Three instruments, each 76 mm across, lie in line inside a dry tube with a 102.3 mm bore. Between neighbours there is a 47 mm gap, and this part fills it. It centres both facing ends in the tube and keeps them apart.

Each instrument has an 8 mm foam ring on its end, 60 mm inside, which must be squeezed to 5.5 mm. Plugs stand on the axis in the gap, with about 100 mm of spare lead coiled round them. The instruments are plugged together before this part goes in, so it has to pass over a joined lead. A 4 mm data lead also comes in beside one instrument, 41 mm from the axis.

The heaviest instrument weighs 3.2 kg. Twenty a year, for ten gliders.

A lead that is already joined can't be threaded through a closed ring, so this ring has a slot, 10 mm wide, cut through one side. The data lead comes in by the same slot.

It is turned from acetal rod in two chuckings, then slit on the mill. Acetal slides easily in the tube and won't scratch the instruments. The rim is 101.5 mm across, 0.4 mm clear of the tube all round, with chamfered ends to help it in.

A 36 mm web in the middle leaves 5.5 mm for the foam at each side of the 47 mm gap. Its 60 mm bore holds the plugs and spare lead. At each end a 76.4 mm seat, 15 mm deep, reaches past the foam and holds 9.5 mm of the instrument itself. The total length is 66 mm.

The model, in FreeCAD:

```python
"""Pod spacer. Plugs and spare lead lie in its bore; the leads are laid in through the slot."""

import FreeCAD as App
import Part
from FreeCAD import Vector

EDGE = 0.5  # lead-in chamfer
POD_R = 57.15
POD_WALL = 6.02
POD_UNIT_R = 38
POD_SEAT = 15
POD_SHOULDER_R = 30
POD_WEB = 36
POD_LEAD_W = 10

POD_BORE_R = POD_R - POD_WALL
POD_SEAT_R = POD_UNIT_R + 0.2
slot = True

end, web, rim = POD_WEB / 2 + POD_SEAT, POD_WEB / 2, POD_BORE_R - 0.4
profile = [
    (-web, POD_SHOULDER_R),
    (web, POD_SHOULDER_R),
    (web, POD_SEAT_R),
    (end - EDGE, POD_SEAT_R),
    (end, POD_SEAT_R + EDGE),
    (end, rim - 1),
    (end - 1, rim),
    (-end + 1, rim),
    (-end, rim - 1),
    (-end, POD_SEAT_R + EDGE),
    (-end + EDGE, POD_SEAT_R),
    (-web, POD_SEAT_R),
]
# Drawn on the slot's side, so the slot cuts away the seam of the revolve
points = [Vector(x, -r, 0) for x, r in profile]
face = Part.Face(Part.makePolygon(points + points[:1]))
spacer = face.revolve(Vector(0, 0, 0), Vector(1, 0, 0), 360)
if slot:
    spacer = spacer.cut(Part.makeBox(2 * end, POD_R, POD_LEAD_W, Vector(-end, -POD_R, -POD_LEAD_W / 2)))

result = spacer
Part.show(result)
```
